The highest point of a driverless truck is a small sensor tower that needs a lid, strong enough for a foot placed on its front edge with 1,000 N. Below it stand a U-shaped sheet-steel housing, 70 mm wide outside, whose sides run 72 mm forward from its rear face, and two steel ribs that carry on in line with these sides to 144 mm. Between the ribs sits a laser scanner that reaches 140 mm forward, with its top 7 mm under the lid; the lid is seen by everyone in the hall, and 300 are made a year.

The ribs carry the long overhang, so the lid can be a flat plate. It runs from 4 mm behind the housing to 154 mm forward, 14 past the scanner, so a foot or a falling parcel meets steel first.

That leaves 10 mm of lid beyond the ribs. These are 3 mm thick and stand under its sides only, so a foot bends the lid across them, over the 67 mm between their middles. With 1,000 N on a heel 60 mm wide, midway between them, 500 × (33.5 − 15) = 9,250 N mm acts. The front 30 mm of the lid alone offers 30 × 3² / 6 = 45 mm³: 206 MPa. 3 mm of S235, which yields at 235 MPa, takes that, but with little to spare.

At 72 wide it stands 1 mm over the housing and ribs on each side, which gives the weld a corner to lie in.

Front and rear edges are bowed by 6 and 5 mm, and the corners rounded by 3, so no sharp point is left at shin height. Laser cutting gives this outline without tooling. Tumbling breaks the edges before the welded tower is powder-coated.

The model, in build123d:

```python
"""Tower roof. Forward is -Y; the housing's rear face lies at Y = -14, and the lid's underside at Z = 0."""

from build123d import *

TOWER_HALF = 35
TOWER_T = 3
ROOF_REAR, ROOF_FRONT = -10, -168

half = TOWER_HALF + 1
with BuildPart() as p:
    with BuildSketch() as s:
        with BuildLine():
            rear = ThreePointArc((-half, ROOF_REAR - 5), (0, ROOF_REAR), (half, ROOF_REAR - 5))
            front = ThreePointArc((-half, ROOF_FRONT + 6), (0, ROOF_FRONT), (half, ROOF_FRONT + 6))
            Line(rear @ 0, front @ 0)
            Line(rear @ 1, front @ 1)
        make_face()
        fillet(s.vertices(), 3)
    extrude(amount=TOWER_T)

result = p.part
```
